Please design the bottom plate of a six-legged walking robot's body. Datum is the body's centre, x to the left, y to the rear.

Six legs turn on vertical pivots at (±64.5, 0) and (±39.5, ±74.5) mm. At each, the plate holds a flanged bearing of 3 x 8 x 4 mm, with a flange of 9.5 x 0.9 on the underside; it takes 18 N sideways. Each leg has an upright bracket that crosses the plate's level. With the leg straight out sideways, its flat inner face passes 15 mm from the pivot and runs 32 mm ahead of it. The leg's thigh crosses that level too, 47 to 50 mm ahead of the pivot and from 19 mm outward. Each leg swings 45° each way from its middle, which points 35° forward of sideways at the front legs, 3° back at the middle ones and 55° back at the rear ones.

Three posts with M3 threads stand at (±25, 48) and (0, -34.5). A battery of 36 x 80 mm lies centred at y = 9, held by two straps 10 mm wide and 1 mm thick that pass under the plate.

Dry indoor use. 300 a year.

Six bearings have to sit true while six legs sweep round the plate's edge. I use 2 mm 5052 sheet, laser-cut, with the seats reamed in a jig afterwards, because a laser-cut hole is no press fit. They are 7.99 mm for the 8 mm bearing, with a 0.3 mm lead-in underneath, where the bearing enters. The seats are masked when the plate is anodised black, so the coating doesn't close them.

Each pivot gets a lobe of 13 mm radius, which leaves 2 mm to the leg's bracket at 15. Between the lobes the edge is hollow, with arcs of 35 mm at the sides and 40 mm at the ends. A straight side would reach into the rear legs' sweep, and at the front into that of the middle legs' thighs. At full forward swing these pass the hollow edge by 2 mm.

The straps pass through four slots of 3 x 12 mm at x = ±18.5, right beside the battery, so they pull straight down. The posts have 3.2 mm holes. Ten spare 3.2 mm holes run along the two sides.

The part in CadQuery (millimetres):

```python
"""Lower plate."""

import math
import cadquery as cq

SHEET = 2
M3_HOLE = 3.2  # ISO 273, fine
LEAD_IN = 0.3  # chamfer of the bearing seats
BEARING_D = 8
BEARING_SEAT = BEARING_D - 0.01  # N7, a light press fit
LOBE_R = 13
BODY_L, BODY_W = 175, 155
END_HIP = (39.5, BODY_L / 2 - LOBE_R)
MID_HIP = (BODY_W / 2 - LOBE_R, 0)
SIDE_WAIST_R, END_WAIST_R = 35, 40
BODY_POSTS = [(25, 48), (-25, 48), (0, -34.5)]
SPARE_HOLES = [(x * 38, y) for x in (-1, 1) for y in (-25, 0, 25)] + [(x * 33, y * 38) for x in (-1, 1) for y in (-1, 1)]
BATTERY = (36, 80, 25)
TIE_T = 1
TIE_YS = (-18, 8)
TIE_SLOT = (3, 12)


def waist(a, b, lobe_r, radius):
    """A hollow arc that touches the lobes round a and b, to the right of the way from a to b: its start, middle and end."""
    a, b = cq.Vector(*a), cq.Vector(*b)
    way = (b - a).normalized()
    out = cq.Vector(way.y, -way.x)
    centre = (a + b) * 0.5 + out * math.sqrt((lobe_r + radius) ** 2 - (b - a).Length ** 2 / 4)
    start, end = (p + (centre - p).normalized() * lobe_r for p in (a, b))
    return start, centre - out * radius, end


HIPS = [(MID_HIP[0], 0), END_HIP, (-END_HIP[0], END_HIP[1]), (-MID_HIP[0], 0), (-END_HIP[0], -END_HIP[1]), (END_HIP[0], -END_HIP[1])]


def body_outline():
    """Six lobes with hollow arcs between them."""
    radii = (SIDE_WAIST_R, END_WAIST_R, SIDE_WAIST_R) * 2
    waists = [waist(a, b, LOBE_R, r) for a, b, r in zip(HIPS, HIPS[1:] + HIPS[:1], radii)]
    first = waists[0][0]
    outline = cq.Workplane("XY").moveTo(first.x, first.y)
    for k, (_, middle, end) in enumerate(waists):
        following = (k + 1) % len(HIPS)
        hip = cq.Vector(*HIPS[following])
        outline = outline.threePointArc(middle, end)
        outline = outline.threePointArc(hip + hip.normalized() * LOBE_R, waists[following][0])
    return outline.close()


plate = (
    body_outline()
    .extrude(SHEET)
    .faces(">Z")
    .workplane(origin=(0, 0, 0))
    .pushPoints(BODY_POSTS + SPARE_HOLES)
    .hole(M3_HOLE)
    .faces(">Z")
    .workplane(origin=(0, 0, 0))
    .pushPoints(HIPS)  # bearing seats
    .hole(BEARING_SEAT)
)

# for the battery's straps
tie_slots = (
    cq.Workplane("XY")
    .pushPoints([(x * (BATTERY[0] + TIE_T) / 2, y) for x in (-1, 1) for y in TIE_YS])
    .rect(*TIE_SLOT)
    .extrude(SHEET)
    .edges("|Z")
    .fillet(1)
)
plate = plate.cut(tie_slots)

result = (
    plate.faces("<Z")
    .edges("%CIRCLE")
    .filter(lambda edge: math.isclose(edge.radius(), BEARING_SEAT / 2, abs_tol=1e-6))
    .chamfer(LEAD_IN)
)
```
